Each of two fixed 3 mm h6 steel pins in a servo's gear train needs its upper end held in the plastic cover, and the cover must slide on and off the pins by hand. Taking the boss's mouth as zero, the boss is 8.4 mm across and 3.0 mm deep inside, the pin's tip reaches 2.9 mm in, and a greased steel gear turns on the pin with its end face 0.3 mm outside the mouth and may rise against whatever is there. At stall the worse pin pushes sideways with about 260 N; 60,000 a year are needed.

If the pin bore directly on the nylon, 260 N over about 2.4 x 3 mm would be 36 MPa, and the hole would wear oval. A brass bush of 5 mm outside spreads the same load to 260 / (5 x 2.4) = 22 MPa and leaves 1.7 mm of boss around it.

It is 3.1 mm long, so it stands 0.1 mm proud of the boss. A rising gear therefore rubs on greased brass and never on plastic, after 0.2 mm of lift.

The bore is reamed to 3.01 mm, a sliding fit on the pin. A 0.3 mm chamfer at its mouth finds the pin when the cover is lowered blind. The other end is chamfered outside, to start it in the boss, where a knurl holds it.

Turned from bar, with thrust face and bore cut in one chucking, the two come out square to each other.

The part in build123d (millimetres):

```python
"""Pin bush. z = 0 is its thrust face, 0.1 mm outside the boss's mouth, and z runs into the boss. The knurl on its outside isn't drawn."""

from build123d import *

LEAD_IN = 0.3
BUSH_BORE = 3.01
BUSH_D = 5
BUSH_Z = (50.4, 53.5)
SMALL_CHAMFER = 0.15


def height(span):
    return span[1] - span[0]


def turned(*profile):
    """A solid of revolution about z from its (radius, z) corners."""
    with BuildPart() as solid:
        with BuildSketch(Plane.XZ):
            Polygon(*profile, align=None)
        revolve(axis=Axis.Z)
    return solid.part


length, r, bore = height(BUSH_Z), BUSH_D / 2, BUSH_BORE / 2

result = turned((bore + LEAD_IN, 0), (r - SMALL_CHAMFER, 0), (r, SMALL_CHAMFER), (r, length - LEAD_IN), (r - LEAD_IN, length), (bore, length), (bore, LEAD_IN))
```
